A record player's tonearm swings about an upright axis on this part, and rocks up and down on it. The groove alone moves the arm inward, through a stylus 192 mm from the axis, so friction must be very low. Arm and fittings weigh about 0.3 N.

Heights are from the chassis's top face. The part turns in an ABS tower: bore 10.2 mm and outside 14.2 mm at its top, height 14, the bore narrowing by 0.5° a side to height -5, where it ends. The arm's housing is hollow, 14.2 mm wide inside, and rocks 13.5° on a 2 mm cross pin, 18 mm long, at height 25. Below the tower, from -5.3 to -14.5, a lever that works switches must turn with the part. It is held by a 2.2 mm screw at height -9. Seen from above and counted anticlockwise from +x, with the cross pin along x and the arm toward -y (270°), the lever points to 236° and its screw enters from 326°. Four thin signal leads, 0.6 mm each, run down the axis from the arm without hindering it. Dry indoor use; 50,000 a year.

Acetal slides dry on ABS, which is why the post is moulded in it. It needs no grease that dust would thicken. With friction of about 0.3, the arm's 0.3 N on a ring of 6 mm radius costs the stylus 0.3 x 0.3 x 6 / 192 = 0.003 N.

The shank is 10 mm across at the top and tapers by the same 0.5° as the tower, so the play stays 0.2 mm all the way down and the part leaves its mould. An 18 mm flange rests on the tower's rim and carries the weight.

Two cheeks above it, 13.4 mm over their outsides, fit inside the housing with 0.4 mm each side. Their 2.2 mm eyes let the cross pin turn freely.

A 5.6 mm bore takes the leads down the axis, where swinging only twists them. The foot has a flat, 4 mm from the axis, that keys the lever. A 1.7 mm hole, drilled after moulding, receives the screw's point, so the lever cannot drop off.

CAD program (OpenSCAD, mm):

```openscad
/* Arm post. */

$fn = 96;

SMALL_PILOT = 1.7;
SHELL = 2;
ARM_Z = 25;
TOWER_TOP = 14;
TOWER_FOOT = -5;
POST_D = 10;
POST_FLAT = 4;
POST_FOOT = -14.5;
POST_BORE = 5.6;
POST_EYE = 2.2;
HOUSING_W = 18;
TRIP_ANGLE = 236;
TRIP_Z = -9;
eps = 0.01;

// A round boss or core, d across at z0, that narrows toward z1.
module post(d, z0, z1, draft = 0.5) {
    h = abs(z1 - z0);
    translate([0, 0, z0])
        rotate([z1 < z0 ? 180 : 0, 0, 0])
            cylinder(h = h, r1 = d / 2, r2 = d / 2 - h * sin(draft));
}

// the flat that keys the trip lever
module flat() {
    rotate([90, 0, TRIP_ANGLE + 90])
        linear_extrude(height = 2 * POST_D, center = true)
            polygon([
                [POST_FLAT, TOWER_FOOT - 0.3],
                [POST_FLAT - 0.09, POST_FOOT],
                [POST_FLAT - 0.09, POST_FOOT - eps],
                [POST_D, POST_FOOT - eps],
                [POST_D, TOWER_FOOT - 0.3]
            ]);
}

// two cheeks carry the cross pin
module cheeks(z0) {
    size = [2.6, 8];
    h = ARM_Z + 2.8 - z0;
    inset = 2 * h * tan(0.7);
    for (x = [-5.4, 5.4])
        translate([x, 0, z0])
            linear_extrude(height = h, scale = [1 - inset / size.x, 1 - inset / size.y])
                square(size, center = true);
}

module post_moulding() {
    top = TOWER_TOP + SHELL;
    difference() {
        union() {
            difference() {
                post(POST_D, TOWER_TOP + eps, POST_FOOT);
                flat();
            }
            post(HOUSING_W, TOWER_TOP, top, 2);
            cheeks(top - eps);
        }
        post(POST_BORE, top + eps, POST_FOOT - eps);
        translate([0, 0, ARM_Z])
            rotate([0, 90, 0])
                cylinder(d = POST_EYE, h = HOUSING_W, center = true);
    }
}

difference() {
    post_moulding();
    // drilled, for the set screw's point
    translate([0, 0, TRIP_Z])
        rotate([0, 90, TRIP_ANGLE + 90])
            cylinder(d = SMALL_PILOT, h = POST_D);
}
```
